Lower half of a leakproof food box, 500,000 a year. Heights are from the table, insets from the lid's outline, 125 × 92 mm with R19 corners.

- Seal: a soft hollow ring centred at inset 4.15, underside at 63.3. Press 1.5 mm into it all round, inside a groove from inset 2.2 to 6.1.
- Lid stops: underside at 60, inset 1.2 to 2.2. They may sink 0.15 mm.
- Four central hooks, 65 mm long on long sides, 41 on short: they pull up at height 55.5, 1.2 mm outside the outline, with 47 N each. Snapping in, they push inward with 67 N. Beads rise 0.7 mm behind that edge; tips reach inset 1.05.
- Hook arms: 3.2 mm outside the outline at height 60.
- 500 ml below height 65.
- Ten nest within 400 mm. Stacks in a 110 × 77 mm panel.
- Food contact, contents visible, −20 to 120 °C, dishwasher.

The seal and the stops fix the top. The lip's crest stands at 63.3 + 1.5 = 64.8 mm and the flange's face at 59.85 mm.

Clarified polypropylene shows the food and stands 120 °C. Ordinary grades are brittle at −20 °C, so it must be a clear random copolymer toughened for the freezer. The lip and catches need shape on both faces, so the tub is injection moulded, with a 1.4 mm wall.

The wall leans 3°, so nested tubs would wedge at 26.7 mm of pitch. Ribs on the end walls land on the lip below at 30 mm, and ten tubs stand 335 mm high. Below the flange the tub holds about 503 ml.

A 1 mm band stiffens the mouth under the flange. At each hook it steps out into a catch about 2.1 mm thick, with a curved lead-in outside and a pocket for the bead inside. On the short side, 67 N acting 2.95 mm below the flange bends 43 mm of catch: 198 / 31.6, about 6 MPa. The 1.4 mm flange that carries the catch bends harder, as its middle lies 3.65 mm above the push: 245 / 14, about 17 MPa, still below the 25 MPa or so at which this plastic yields. Latched, 47 N pulls 4.65 mm outside the wall and holds the flange at 219 / 14, about 16 MPa. It will creep and give back some of the seal's 1.5 mm; tubs left latched for a month must show how much.

A 0.8 mm foot rib keeps the gate mark off the table.

The part in FreeCAD (millimetres):

```python
"""Tub."""

import math
import FreeCAD as App
import Part
from FreeCAD import Vector

LENGTH, WIDTH, CORNER, HEIGHT = 125, 92, 19, 70
WALL, DRAFT, BLEND, SMALL_BLEND = 1.4, 1, 0.4, 0.25
RIM_WIDTH = 7.5
SKIRT_Z = HEIGHT - 9
GROOVE_OUT, GROOVE_IN, ROOF_Z = 2.2, RIM_WIDTH - WALL, HEIGHT - WALL
PLUG_Z = SKIRT_Z - 1  # lower edge of the inner skirt and of the stops
STOP_GAP = 0.15
LEDGE = 1.2
LONG_FLAP, SHORT_FLAP = (83, 65, 30), (52, 41, 20)
SIDES = {"rear flap": (0, WIDTH / 2, LONG_FLAP), "left flap": (90, LENGTH / 2, SHORT_FLAP),
         "front flap": (180, WIDTH / 2, LONG_FLAP), "right flap": (270, LENGTH / 2, SHORT_FLAP)}
CATCH_Z = HEIGHT - 14.5
CATCH_IN, CATCH_EDGE, CATCH_LAND = 0.7, LEDGE, 0.2
KNEE, KNEE_ROUND, CATCH_OUT, LEAD_IN = (2.1, 0.9), 3, 2.8, 2.3  # the lead-in flattens toward the edge
HOOK_CREST = -0.05
BEAD = 0.8
GASKET_HEIGHT = 5.3
SQUEEZE = 1.5
SEAL_INSET, GASKET_Z = (GROOVE_OUT + GROOVE_IN) / 2, ROOF_Z - GASKET_HEIGHT
TAPER, FLOOR_ROUND = 3, 7
FLANGE_Z, BAND_INSET, BAND_WALL = PLUG_Z - STOP_GAP, 0.5, 1
UNDER_FLANGE_Z = FLANGE_Z - WALL
LIP_INSET, LIP_Z, CREST = SEAL_INSET - WALL / 2, GASKET_Z + SQUEEZE, 0.35
GUIDE_PLAY, GUIDE_WIDTH, GUIDE_HEIGHT = 0.3, 1, 3.2
FOOT_INSET, FOOT_WIDTH, FOOT_HEIGHT, FOOT_DRAFT = 15, 1.2, 0.8, 10
NEST_PITCH, NEST_INSET, NEST_SPREAD, NEST_ROOT, NEST_FOOT = 30, LIP_INSET + 1.25, 16, 1, 0.8


def flats(body, z):
    """The level faces at that height, smallest first."""
    level = [face for face in body.Faces
             if isinstance(face.Surface, Part.Plane) and abs(face.CenterOfMass.z - z) < 0.01
             and face.BoundBox.ZLength < 0.01]
    return sorted(level, key=lambda face: face.Area)


def profile(*corners):
    """A section through corners (x, y), or (x, y, radius) where they are rounded."""
    points = [Vector(0, corner[0], corner[1]) for corner in corners]
    bends = []
    for i, corner in enumerate(corners):
        point = points[i]
        if len(corner) == 2:
            bends.append((point, None, point))
            continue
        radius = corner[2]
        back = (points[i - 1] - point).normalize()
        ahead = (points[(i + 1) % len(points)] - point).normalize()
        half = back.getAngle(ahead) / 2
        inward = (back + ahead).normalize()
        setback = radius / math.tan(half)
        bends.append((point + back * setback,
                      point + inward * (radius / math.sin(half) - radius),
                      point + ahead * setback))
    edges = []
    for i, (start, middle, end) in enumerate(bends):
        edges.append(Part.LineSegment(bends[i - 1][2], start).toShape())
        if middle is not None:
            edges.append(Part.Arc(start, middle, end).toShape())
    return Part.Face(Part.Wire(edges))


def side_bar(section, turn, reach, z, middle, length):
    """A section drawn out along one side: x outward from the rim, y up from z."""
    bar = section.translated(Vector(middle - length / 2, reach, z)).extrude(Vector(length, 0, 0))
    return bar.rotated(Vector(0, 0, 0), Vector(0, 0, 1), turn)


def side_corner(section, turn, reach, length):
    """The same section turned about the rim corner at the end of that side."""
    corner = section.translated(Vector(-length / 2, reach, 0)).revolve(
        Vector(-length / 2, reach - CORNER, 0), Vector(0, 0, 1), 90)
    return corner.rotated(Vector(0, 0, 0), Vector(0, 0, 1), turn)


lean = math.tan(math.radians(TAPER))
band_lean = (UNDER_FLANGE_Z - CATCH_Z) * math.tan(math.radians(DRAFT))
foot_lean = FOOT_HEIGHT * math.tan(math.radians(FOOT_DRAFT))
lip_lean = (LIP_Z - FLANGE_Z) * lean
band_in, foot_in, lip_in = BAND_INSET + BAND_WALL, FOOT_INSET + FOOT_WIDTH, LIP_INSET + WALL
floor_z = FOOT_HEIGHT + WALL

wall = profile(
    (-CORNER, FOOT_HEIGHT),
    # Foot rib
    (-foot_in, FOOT_HEIGHT, BLEND),
    (-foot_in + foot_lean, 0, BLEND),
    (-FOOT_INSET - foot_lean, 0, BLEND),
    (-FOOT_INSET, FOOT_HEIGHT, BLEND),
    # Tapered body
    (-LIP_INSET - (FLANGE_Z - FOOT_HEIGHT) * lean, FOOT_HEIGHT),
    (-LIP_INSET - WALL * lean, UNDER_FLANGE_Z, SMALL_BLEND),
    # Stiffening band, stepped in under the flange
    (-band_in, UNDER_FLANGE_Z, SMALL_BLEND),
    (-band_in + band_lean, CATCH_Z, BLEND),
    (-BAND_INSET - band_lean, CATCH_Z, BLEND),
    (-BAND_INSET, UNDER_FLANGE_Z, SMALL_BLEND),
    # Flange
    (0, UNDER_FLANGE_Z),
    (-WALL * math.tan(math.radians(DRAFT)), FLANGE_Z, 2 * BLEND),
    # Sealing lip, tapering to a round crest
    (-LIP_INSET, FLANGE_Z, BLEND),
    (-LIP_INSET - lip_lean, LIP_Z, CREST),
    (-lip_in + lip_lean, LIP_Z, CREST),
    # Hollowed to an even wall
    (-lip_in - (FLANGE_Z - floor_z) * lean, floor_z, FLOOR_ROUND - WALL),
    (-CORNER, floor_z),
)

# The wall runs around the middle of the floor
tub = Part.makeBox(LENGTH - 2 * CORNER, WIDTH - 2 * CORNER, WALL,
                   Vector(CORNER - LENGTH / 2, CORNER - WIDTH / 2, FOOT_HEIGHT))
walls = []
for turn, reach, _ in SIDES.values():
    straight = LENGTH + WIDTH - 2 * (reach + CORNER)
    walls.append(side_bar(wall, turn, reach, 0, 0, straight))
    walls.append(side_corner(wall, turn, reach, straight))
tub = tub.multiFuse(walls).removeSplitter().Solids[0]
margin = flats(tub, FOOT_HEIGHT)[0]
tub = tub.makeFillet(FLOOR_ROUND, margin.OuterWire.Edges)

# Two ribs behind each short flap land on the lip of the tub below before nested walls wedge
nest_z = LIP_Z - NEST_PITCH
inside = Part.makeBox(LENGTH - 2 * lip_in, WIDTH, HEIGHT, Vector(lip_in - LENGTH / 2, -WIDTH / 2, 0))
nest_ribs = []
for turn in (0, 180):
    for y in (-NEST_SPREAD / 2, NEST_SPREAD / 2):
        nest_rib = Part.makeCone(NEST_FOOT, NEST_ROOT, CATCH_Z - nest_z,
                                 Vector(NEST_INSET - LENGTH / 2, y, nest_z))
        nest_ribs.append(nest_rib.cut(inside).rotated(Vector(0, 0, 0), Vector(0, 0, 1), turn))
tub = tub.multiFuse(nest_ribs)

top, under, band_middle = FLANGE_Z - CATCH_Z, UNDER_FLANGE_Z - CATCH_Z, BAND_INSET + BAND_WALL / 2
catch = profile((HOOK_CREST, BEAD), (CATCH_EDGE, 0, SMALL_BLEND), (CATCH_EDGE + CATCH_LAND, 0, SMALL_BLEND),
                (*KNEE, KNEE_ROUND), (CATCH_OUT, LEAD_IN, BLEND), (CATCH_OUT, under),
                (CATCH_OUT - 0.2, top, 2 * BLEND), (-band_middle, top), (-band_middle, BEAD))
room = profile((CATCH_IN, 0), (CATCH_IN - 0.05, under, BLEND), (1 - LIP_INSET, under), (1 - LIP_INSET, 0))
face = -GROOVE_OUT - GUIDE_PLAY
guide = profile((face, 0), (face - 0.1, GUIDE_HEIGHT / 2), (-SEAL_INSET, GUIDE_HEIGHT), (-SEAL_INSET, 0))

for turn, reach, (_, hook_length, _) in SIDES.values():
    # Behind each flap the band steps out as the catch, with a lead-in outside and room for the bead inside
    tub = tub.fuse(side_bar(catch, turn, reach, CATCH_Z, 0, hook_length + 2 * (1 + WALL)))
    tub = tub.cut(side_bar(room, turn, reach, CATCH_Z, 0, hook_length + 2))
    # Two ribs on the lip centre the lid
    for way in (-1, 1):
        tub = tub.fuse(side_bar(guide, turn, reach, FLANGE_Z, way * hook_length / 2, GUIDE_WIDTH))
    tub = tub.removeSplitter()

result = tub
Part.show(result)
```
